- Closes the gap where a landing leg's socket passes through the floor of a spray drone's belly pan.
- Datum: the centre of the pan's hole, on the floor's flat underside. The hole is 43 mm across.
- The socket is a round bar of 34 mm that leans 23.3 degrees from the vertical. At the datum plane its axis lies 2.1 mm outboard of the hole's centre, and it moves 0.43 mm further out for each millimetre down.
- It carries no load, but the socket trembles in flight.
- Pesticide mist and rinse water come from below, at 0 to 40 °C.
- The leg socket is already in place when the pan is lowered over it.
- 1,200 a year.

The job is to seal a slanted bar in a round hole, so a flat piece of rubber is enough. I cut it from 2 mm EPDM sheet on a steel-rule die; a moulded bellows would need a tool and do no more here.

The outside is 54 mm across, which leaves a ring 5.5 mm wide to bond to the pan round the 43 mm hole.

A level cut through the leaning bar is an ellipse of 37 × 34 mm. The opening is 0.5 mm smaller all round, 36 × 33 mm, so the rubber stretches and grips. Its centre sits 2.5 mm outboard, where the bar's axis passes the middle of the sheet. With a centred opening, one side would gape and the other bunch up. At its narrowest the rubber is still 6.5 mm wide.

The model, in FreeCAD:

```python
"""Leg boot. The leg socket passes it at a slant. x points outboard; the top face, at z = BOOT_T, is bonded to the pan's underside."""

import math
import FreeCAD as App
import Part
from FreeCAD import Vector

PAN_BOTTOM = -36.5
LEG_HOLE_X = 2
BOOT_T = 2
BOOT_GRIP = 0.5
LEG_BOOT_D = 54
PLATE_T, PLATE_Z = 2, 25
LEG_LEAN = 23
LEG_SPLAY = 3.7
LEG_HEAD = 34
LEG_TILT = math.degrees(math.acos(math.cos(math.radians(LEG_LEAN)) * math.cos(math.radians(LEG_SPLAY))))
LEG_RISE = math.cos(math.radians(LEG_TILT))


def tan(degrees):
    return math.tan(math.radians(degrees))


PAN_DROP = -PAN_BOTTOM - PLATE_Z - PLATE_T  # from the bottom plate to the pan's underside

boot = Part.makeCylinder(LEG_BOOT_D / 2, BOOT_T)
center = Vector((PAN_DROP + BOOT_T / 2) * tan(LEG_TILT) - LEG_HOLE_X, 0, 0)
ellipse = Part.Ellipse(center, LEG_HEAD / 2 / LEG_RISE - BOOT_GRIP, LEG_HEAD / 2 - BOOT_GRIP)
hole = Part.Face(Part.Wire(ellipse.toShape())).extrude(Vector(0, 0, BOOT_T))

result = boot.cut(hole)
Part.show(result)
```
